An exoskeleton's leg coupling is locked by a latch on its outer side and a spring on its inner side. This part links the two. Places are from the coupling's mid-plane, outward positive.

- Latch: its inner end lies at +10.5 mm at rest, with an M4 thread free for 10 mm.
- Bush: acetal, bore 6.1 mm, inner-side face at −19.5.
- Spring: 7.6 mm inside, 9 outside, 8.8 long as fitted. It bears on the bush and pushes with 6 N toward the inner side.
- A cover's inner face is at −30.2.
- The plugged-in tongue has a 6.5 mm slot round this part.
- The latch moves out by 4 mm and must stop there, even when jerked with 100 N. The spring must not be crushed.
- Fitted last, from the inner side, with a common tool. 80 a year; sweat.

Everything on this part is round and on one axis, so it is turned from stainless 303 bar; only the screwdriver slot is milled.

The shaft is 5.95 mm, free in the bush and clear of the tongue's slot, so the leg's pull stays on the latch. An M4 end screws into the latch until the shaft's shoulder meets it, which fixes the length without measuring.

At the other end a head of 11 mm holds the spring. It is only 1.5 mm thick, because the cover leaves 1.9 behind the spring.

Next to the head a collar of 7.4 mm, 4.8 long, does two jobs. It guides the spring from inside, and after 4 mm of travel it meets the bush. A jerk on the latch then ends on the acetal bush, with 4.8 mm still left for the coils. The ring on which they meet, 7.4 mm outside and 6.1 inside, has 13.8 mm²: 100 / 13.8 = 7 MPa, and acetal yields at about 60. The weakest place of the part itself is the 2.9 mm neck behind the thread: 100 / 6.6 = 15 MPa, and 303 yields at 190 or more.

The part in CadQuery (millimetres):

```python
"""Latch rod. Runs through the coupling to the spring on the inner side."""

import cadquery as cq

LATCH_ROD = 6
LATCH_IN = 10.5
LATCH_TRAVEL = 4
SPRING_Z = (-28.3, -19.5)

z0, stop, r = SPRING_Z[0], SPRING_Z[1] - LATCH_TRAVEL, LATCH_ROD / 2 - 0.025

rod = (
    cq.Workplane("XZ")
    .polyline([
        (0, z0 - 1.5),
        (5.5, z0 - 1.5),
        (5.5, z0),
        (3.7, z0),
        (3.7, stop),
        (r, stop),
        (r, LATCH_IN - 0.4),
        (r - 0.4, LATCH_IN),
        (1.45, LATCH_IN),
        (1.45, LATCH_IN + 1.5),
        (2, LATCH_IN + 1.5),
        (2, LATCH_IN + 7),
        (1.5, LATCH_IN + 7.5),
        (0, LATCH_IN + 7.5),
    ])
    .close()
    .revolve(360, (0, 0, 0), (0, 1, 0))
)

# screwdriver slot
slot = cq.Workplane("XY", origin=(0, 0, z0 - 1.5)).rect(12, 1.6).extrude(0.9)

result = rod.cut(slot)
```
